One of these opens and shuts four poles of a 400 V changeover switch, beside their arcs, for 2,000 changes; 3,000 a year. Measured open from the shaft axis, poles toward -x, it carries pairs of copper bridges on 3 mm pins at x -122, -92, -62 and -33 mm, each bridge 7 mm wide with a 9.4 mm belly and each pair 3.04 mm apart when shut; a 16.2 x 5.2 mm housing groove guides it, and the 10 mm shaft passes through it between walls 99 mm apart. Open, its wide end must clear the 17 mm circle that a motor's cross pin sweeps about x 45 mm, 8 mm screw heads at x 45, y ±30 mm, 5.5 mm hexagon pillars at x 27, y ±41 mm, and a 10 mm washer at x 41, y 40 mm. A 6 mm crank pin on a 26 mm radius turns from 30 to 90 degrees above +x, first idly while a spring is wound, then shutting the slider by 14 mm, and likewise back; from 30 to -30 degrees it must lock the slider open; dry contacts resist with 124 N, a welded one, about 13 mm to one side of the centreline, with 690 N.

This part is pushed and pulled next to live copper, so it must be both strong and insulating. Compression-moulded SMC has longer fibres than BMC and suits that.

The interlock is in its openings. A wide window lets the pin cross freely for most of the wind-up, then one flank takes the push in the snap. Below it an arc-shaped slot follows the pin's circle. Its outer wall is 0.15 mm from the pin, so the slider can't shut while the pin runs there. A third slot rides on the shaft and allows the 14 mm stroke plus 0.6 mm.

The tail is 16 mm wide and 5 mm thick, with 0.2 mm of play in the groove. Each bridge seat is sunk 1.2 mm from both faces. The 2.6 mm web left between them is thinner than the 3.04 mm gap, so shut bridges press on the blades and not on the slider.

A weld at one contact pulls 13 mm off the centreline. The end seat's web, 16 mm wide with a 3.2 mm hole, then sees about 21 MPa of pull and up to 80 MPa of bending. Together that is about 100 MPa at the web's edge. Common SMC with 25% glass breaks at about 80 MPa, so the slider is moulded in an electrical polyester grade with 50% glass, good for about 160 MPa. So much glass flows stiffly, so the charge is laid along the whole tail, to keep knit lines out of the webs.

The 690 N case is to be tested, with the pull at one contact of the end pole.

The model, in FreeCAD:

```python
"""Slider. Drawn open. The crank pin crosses the window while the spring is wound, and drives one of its flanks in the snap.

From 30 to -30 degrees the pin runs in the arc and locks the slider open.

Material: electrical polyester SMC with 50% glass, tensile strength about 160 MPa. Common SMC is too weak for the seats' webs."""

import FreeCAD as App
import Part
from FreeCAD import Vector
from math import cos, radians, sin, tan

POLE_PITCH = 30
POLES = [-133 + POLE_PITCH * i for i in range(4)]
DRAFT = 0.6
BRIDGE = (7, 34)
BRIDGE_BELLY = 9.4
BRIDGE_X = 11
NEUTRAL_LEAD = 1
SEATS = [x + BRIDGE_X for x in POLES[:3]] + [POLES[3] + BRIDGE_X - NEUTRAL_LEAD]  # the neutral makes first and breaks last
BRIDGE_PIN_D = 3
SLIDER_WIDTH = 16
SLIDER_GAUGE = 5
SLIDER_TAIL = POLES[0] + 1
WING = 36
STROKE, OVERRUN = 14, 0.6
THROW = 60
CRANK = 26
PIN_D = 6
SHAFT_D = 10
Z = Vector(0, 0, 1)


def prism(wire, z0, z1):
    return Part.Face(wire).translated(Z * z0).extrude(Z * (z1 - z0))


def polar(r, angle):
    return Vector(r * cos(radians(angle)), r * sin(radians(angle)), 0)


def rounded(points, r, grow=0):
    """Counterclockwise polygon with its corners rounded to r, then offset outwards by grow."""
    points = [Vector(*p) for p in points]
    arcs = []
    for a, b, c in zip(points[-1:] + points[:-1], points, points[1:] + points[:1]):
        n1 = (b - a).cross(Z).normalize()
        n2 = (c - b).cross(Z).normalize()
        bend = r if n1.cross(n2).z > 0 else -r
        centre = b - (n1 + n2) * (bend / (1 + n1.dot(n2)))
        arcs.append([centre + n * (bend + grow) for n in (n1, (n1 + n2).normalize(), n2)])
    edges = []
    for arc, following in zip(arcs, arcs[1:] + arcs[:1]):
        edges += [Part.Arc(*arc).toShape(), Part.makeLine(arc[2], following[0])]
    return Part.Wire(edges)


def arc_slot(r, start, end, width):
    """Slot with round ends along an arc about the origin."""
    w, middle = width / 2, (start + end) / 2
    return Part.Wire([
        Part.Arc(polar(r + w, start), polar(r + w, middle), polar(r + w, end)).toShape(),
        Part.Arc(polar(r + w, end), polar(r, end) + polar(w, end + 90), polar(r - w, end)).toShape(),
        Part.Arc(polar(r - w, end), polar(r - w, middle), polar(r - w, start)).toShape(),
        Part.Arc(polar(r - w, start), polar(r, start) + polar(w, start - 90), polar(r + w, start)).toShape(),
    ])


def straight_slot(length, width):
    """Slot with round ends, from the origin along x to the other centre."""
    w = width / 2
    return Part.Wire([
        Part.makeLine(Vector(0, -w, 0), Vector(length, -w, 0)),
        Part.Arc(Vector(length, -w, 0), Vector(length + w, 0, 0), Vector(length, w, 0)).toShape(),
        Part.makeLine(Vector(length, w, 0), Vector(0, w, 0)),
        Part.Arc(Vector(0, w, 0), Vector(-w, 0, 0), Vector(0, -w, 0)).toShape(),
    ])


def bridge_outline(grow=0):
    """The belly makes up for the copper that the pin's hole takes."""
    quarter = [(BRIDGE_BELLY / 2, 2), (BRIDGE[0] / 2, 5), (BRIDGE[0] / 2, BRIDGE[1] / 2)]
    half = quarter + [(-x, y) for x, y in quarter[::-1]]
    return rounded(half + [(-x, -y) for x, y in half], 1.5, grow)


y, reach = SLIDER_WIDTH / 2, PIN_D / 2 + 0.15
half = [(SLIDER_TAIL, -y), (-10, -y), (2, -WING), (34, -WING), (40, -30), (40, -14), (36, -8)]
crest = polar(CRANK, THROW) + Vector(STROKE + 0.5, 1, 0)
window = [
    rounded([polar(CRANK, THROW / 2 + 1), crest, (STROKE + 7, CRANK + 1), (STROKE, CRANK + 1), (STROKE, 21)], 0, reach),
    arc_slot(CRANK - 0.25, -THROW / 2 - 2, THROW / 2 + 10, 2 * reach + 0.5),
    straight_slot(STROKE + OVERRUN, SHAFT_D + 0.25),  # rides on the shaft
]
seat = bridge_outline(0.1)

outline = half + [(a, -b) for a, b in half[::-1]]
rise = SLIDER_GAUGE / 2
top = rounded(outline, 2, -rise * tan(radians(DRAFT))).translated(Z * rise)
upper = Part.makeLoft([rounded(outline, 2), top], True, True)
slider = upper.fuse(upper.mirror(Vector(0, 0, 0), Z)).removeSplitter()

cuts = [prism(wire, -3, 3) for wire in window]  # running faces have no draft
for x in SEATS:
    for z0, z1 in ((1.3, 3), (-3, -1.3)):  # open bridges settle 0.2 onto the web
        cuts.append(prism(seat, z0, z1).translated(Vector(x, 0, 0)))
    cuts.append(Part.makeCylinder((BRIDGE_PIN_D + 0.2) / 2, 4, Vector(x, 0, -2)))

result = slider.cut(cuts).removeSplitter()
Part.show(result)
```
